Liquid from a Luer-lock syringe enters a sterile filter here and must spread over a membrane 27 mm across and 0.12 mm thick, whose edge this part also pinches to half its thickness. With the membrane's outlet face as datum, the polypropylene outlet half offers a flat land from 25 to 27.2 mm diameter at zero, a lip from 27.2 to 28 mm that ends 0.3 mm to the inlet side, and behind it a plug of 28.8 mm, widening 1° a side, full width from 0.45 mm on the outlet side. The socket follows ISO 80369-7 (mouth 4.27 to 4.315 mm, 6% taper, at least 7.5 mm deep, hub at most 6.73 mm for 5.5 mm, two lugs 7.73 to 7.83 mm across) and bears a 35 N pull; the housing sees 5.2 bar, no adhesive is allowed, moulds may have two slides, and the yearly need is 2,000,000.

Injection-moulded medical PP matches the outlet half, so the two can be welded by ultrasound. The skirt's bore is 28.2 mm at the floor, which leaves 0.3 mm a side of the plug to melt. 

The floor lies where the lip lands. A round bead, 26.4 mm in diameter, stands 0.24 mm above it, so 0.06 mm is left for the membrane. Bead and floor are cut in one piece of steel, which keeps that step true.

Inside the bead the floor falls away toward the socket, and eight spokes keep the membrane off it while liquid spreads between them. The wall thickens from 1.8 to 3.4 mm toward the hub.

The lugs are 3 mm wide and 1.1 mm thick at the root: 17.5 N at each tip gives 21 MPa if both bear; one alone would pass the 30 MPa yield. Two slides form the hub and the lugs' flanks, and end on a plinth 8.8 mm across.

The model, in build123d:

```python
"""Inlet half."""

from math import radians, tan
from build123d import *

MEMBRANE_T, PINCHED_T = 0.12, 0.06  # free, and under the bead once the lip has landed
OPEN_D = 25  # 4.9 cm2 of working area
CONE_ANGLE = 10
FLANGE_T = 2
DRAFT, CORNER_R, FOOT_R = 2, 0.3, 0.6
LIP_H = 0.3
PILOT_D = 28
SKIRT_BORE, SKIRT_Z, WELD_DRAFT = PILOT_D + 0.2, 1.7, 1
LUER_TAPER = 0.06  # on the diameter, ISO 80369-7
RIB_FLANK = 25
RIB_H = 0.5
MOUTH_D, MOUTH_LEAD = 4.3, 0.5  # female Luer lock, ISO 80369-7
LUG_SPAN, LUG_W, LUG_T, LUG_FLANK = 7.78, 3, 1.1, 28  # its two lugs, ISO 80369-7
HUB_D, HUB_DRAFT, MOUTH_Z = 6.3, 1, -10.5
PLINTH_D, PLINTH_FOOT_D, PLINTH_Z = 8.8, 9.4, -4  # the mould's slides end on its face
THROAT_Z = -0.7  # where the socket opens into the chamber
FLANGE_D, FLANGE_BEVEL, FLOOR_R = 31.6, 1.1, 0.1
BEAD_D, BEAD_ROUND = 26.4, 0.4
SPOKES, SPOKE_W, SPOKE_FROM, SPOKE_TO = 8, 0.55, 3, 11
SLOPE = tan(radians(DRAFT))
THROAT_R = (MOUTH_D - (THROAT_Z - MOUTH_Z) * LUER_TAPER) / 2
FLANGE_BACK = -MEMBRANE_T - FLANGE_T


def outside(r):
    """Distance of a half's outer cone from its side of the membrane, at radius r."""
    return FLANGE_T + (OPEN_D / 2 - r) * tan(radians(CONE_ANGLE))


def on_joint(d, z):
    """The point (r, z) on a drafted face of the joint, whose diameter is d at the lip's end."""
    return d / 2 + (z + LIP_H) * tan(radians(WELD_DRAFT)), z


def corners(section, *points):
    """The corners of a section that lie at these (r, z) points."""
    return [section.vertices().sort_by_distance(point)[0] for point in points]


INLET_WIDEST = FLANGE_BACK + FLANGE_BEVEL
SKIRT_CORNER = (FLANGE_D / 2 - (SKIRT_Z - INLET_WIDEST) * SLOPE, SKIRT_Z)
INLET_EDGE = [SKIRT_CORNER, (FLANGE_D / 2, INLET_WIDEST), (FLANGE_D / 2 - FLANGE_BEVEL, FLANGE_BACK), (OPEN_D / 2, FLANGE_BACK)]

mouth, floor_corner = (MOUTH_D / 2, MOUTH_Z), on_joint(SKIRT_BORE, -LIP_H)
hub_foot = (HUB_D / 2 + (PLINTH_Z - MOUTH_Z) * tan(radians(HUB_DRAFT)), PLINTH_Z)
plinth_foot = (PLINTH_FOOT_D / 2, -MEMBRANE_T - outside(PLINTH_FOOT_D / 2))
crest_t = LUG_T - (LUG_SPAN - HUB_D) / 2 * tan(radians(LUG_FLANK))
with BuildPart() as half:
    # Two lugs, cut from a ring, with the bearing flank toward the disc
    with BuildSketch(Plane.XZ), Locations((0, MOUTH_Z)):
        Polygon((MOUTH_D / 2 + MOUTH_LEAD, 0), (LUG_SPAN / 2, 0), (LUG_SPAN / 2, crest_t), (HUB_D / 2, LUG_T), align=None)
    revolve(axis=Axis.Z)
    with Locations((0, 0, MOUTH_Z)):
        Box(FLANGE_D, LUG_W, 2 * LUG_T, mode=Mode.INTERSECT)
    # Spokes that spread the liquid and keep the membrane off the floor
    with BuildSketch(Plane.XY.offset(-LIP_H)), PolarLocations(SPOKE_FROM, SPOKES):
        Rectangle(SPOKE_TO - SPOKE_FROM, SPOKE_W, align=(Align.MIN, Align.CENTER))
    extrude(amount=-RIB_H, taper=-RIB_FLANK)
    # Socket, floor, skirt, cone and hub, and the round bead that pinches the membrane
    with BuildSketch(Plane.XZ) as section:
        Polygon(mouth, (THROAT_R, THROAT_Z), (OPEN_D / 2, -LIP_H), floor_corner, on_joint(SKIRT_BORE, SKIRT_Z), *INLET_EDGE,
                plinth_foot, (PLINTH_D / 2, PLINTH_Z), hub_foot, (HUB_D / 2, MOUTH_Z), align=None)
        chamfer(corners(section, mouth), MOUTH_LEAD)
        fillet(corners(section, floor_corner), FLOOR_R)
        fillet(corners(section, SKIRT_CORNER), CORNER_R)
        fillet(corners(section, hub_foot, plinth_foot), FOOT_R)
        with Locations((BEAD_D / 2, -PINCHED_T - BEAD_ROUND)):
            Circle(BEAD_ROUND)
    revolve(axis=Axis.Z)

result = half.part
```
